A robot's head tilts sideways about a fore-and-aft axis. A servo carries it at the rear; this part carries the front bearing. Datum: tilt axis, z up, y rearward.

- Bearing: F696, 15 across, 5 wide, flange 17 × 1.2 on its rear side. The flange's front face is at y = -43.5.
- The inner assembly, which tilts ±30° in the head, has its front at y = -41.3 and carries a 6 mm pin that ends at y = -49.5. The pin's press fit may slacken with time; it must not be able to leave.
- Head floor: top at z = -18, 3 thick, M3 × 6 screws from below at (±12, -49.5) with 2 mm under their heads. An opening in the floor ends at y = -44.8, bevel included.
- The head's front wall is at y = -55.6 inside.
- Load: the head's 5 N, and knocks in falls.
- 100 a year.

Between flange and front wall there are 12 mm. I use 10.5 mm of that for a solid upright post with a broad foot. It is PLA, printed on its front, so that the bearing seat points up and comes out round.

A printed bore isn't accurate enough for a ball bearing, so the seat is reamed to 14.95 mm, slightly tight on the 15 mm ring, with a chamfered mouth. It is 4.4 mm deep for the 3.8 mm of ring behind the flange. The seat is blind. Its floor, with the drill's cone, lies about 1.5 mm beyond the end of the pin, so a slack pin can't work its way out.

At least 3 mm of plastic surrounds the ring. From there the sides spread to a foot 33 mm wide, with brass inserts for the two floor screws. The foot's rear face is set back 1.5 mm, to y = -45, so that it stands wholly on the floor and doesn't overhang the opening.

The part in build123d (millimetres):

```python
"""Bearing post."""

import math
from build123d import *

def tan(degrees):
    return math.tan(math.radians(degrees))


SERVO_NOSE = 10.1
SERVO_TAIL = 35.1
SERVO_FACE = 14.5
DISC_FACE = 18
PLAY = 0.2
LEAD_IN = 0.4
INSERT_D = 4
INSERT_HOLE = 6.5
BOSS_D = 9
THIN_GRIP = 2
BEARING_D = 15
BEARING_W = 5
FLANGE_T = 1.2
BEARING_SEAT, BEARING_SEAT_L, BEARING_IN = 14.95, 4.4, BEARING_W - FLANGE_T  # reamed; the link shuts the flange in
BEARING_GAP = 1  # from the flange to the link
PIN_WALL = 6
HEAD_UNDER = -21
FLOOR_T = 3
FLOOR_TOP = HEAD_UNDER + FLOOR_T
YOKE_FRONT, YOKE_BACK = -SERVO_TAIL - PLAY - PIN_WALL, SERVO_NOSE + PLAY + PIN_WALL
ROLL_SERVO_Y = YOKE_BACK + DISC_FACE
HEAD_BEARING_Y = YOKE_FRONT - BEARING_GAP - BEARING_W
POST_HOLES = [(x, -49.5) for x in (-12, 12)]
MOUNT_HOLES = [(x, ROLL_SERVO_Y + SERVO_FACE) for x in (-20, 20)]
FLOOR_HOLES = [(x, y) for x in (-92, 92) for y in (-51.5, 55)]
Y = Vector(0, 1, 0)
Z = Vector(0, 0, 1)
CUT = Mode.SUBTRACT


def at(origin, way=Z, across=None):
    """A place whose z points along way, and whose x along across."""
    return Plane(origin, x_dir=across, z_dir=way).location


def both(half):
    """The whole outline, from its half at +x."""
    return half + [(-x, y) for x, y in reversed(half)]


def span(half, middle=0):
    return middle - half, middle + half


def block(xs, ys, zs, mode=Mode.ADD):
    with Locations((sum(xs) / 2, sum(ys) / 2, sum(zs) / 2)):
        Box(abs(xs[1] - xs[0]), abs(ys[1] - ys[0]), abs(zs[1] - zs[0]), mode=mode)


def rounds(spots, d, height, mode=Mode.ADD):
    """A cylinder at each place, up its z or, with a negative height, down."""
    with Locations(*spots):
        Cylinder(d / 2, abs(height), align=(Align.CENTER, Align.CENTER, Align.MIN if height > 0 else Align.MAX), mode=mode)


def seats(spots, d, depth, lead=LEAD_IN):
    """A blind bore with a chamfered mouth, down from each place."""
    rounds(spots, d, -depth, CUT)
    with Locations(*spots):
        Cone(d / 2, d / 2 + lead, lead, align=(Align.CENTER, Align.CENTER, Align.MAX), mode=CUT)


def lower(spots, depth):
    return [spot * Pos(0, 0, -depth) for spot in spots]


def insert_holes(screws, grip):
    rounds(lower(screws, grip), INSERT_D, -INSERT_HOLE, CUT)


def reamed_seats(spots, d, depth):
    """Drilled and reamed, with the drill's point."""
    seats(spots, d, depth)
    with Locations(*lower(spots, depth)):
        Cone(0, d / 2, d / 2 / tan(59), align=(Align.CENTER, Align.CENTER, Align.MAX), mode=CUT)


POST_SEAT = at((0, HEAD_BEARING_Y + BEARING_IN, 0), Y)
POST_SCREWS, MOUNT_SCREWS, FLOOR_SCREWS = ([at((x, y, FLOOR_TOP - THIN_GRIP), -Z) for x, y in holes] for holes in (POST_HOLES, MOUNT_HOLES, FLOOR_HOLES))

# stands on the head's floor and holds the roll bearing
face, (x, y) = HEAD_BEARING_Y + BEARING_IN, POST_HOLES[1]
with BuildPart() as post:
    with BuildSketch(Plane.XZ.offset(-face)):
        Circle(BEARING_D / 2 + 3)
        Polygon(*both([(x + BOSS_D / 2, FLOOR_TOP), (x + BOSS_D / 2, FLOOR_TOP + 8), (BEARING_D / 2 + 2, 4)]), align=None)
    extrude(amount=face - y + BOSS_D / 2)
    block(span(x + BOSS_D / 2), (y + BOSS_D / 2, face), (FLOOR_TOP, FLOOR_TOP + 7), CUT)
    reamed_seats([POST_SEAT], BEARING_SEAT, BEARING_SEAT_L)
    insert_holes(POST_SCREWS, THIN_GRIP)

result = post.part
```
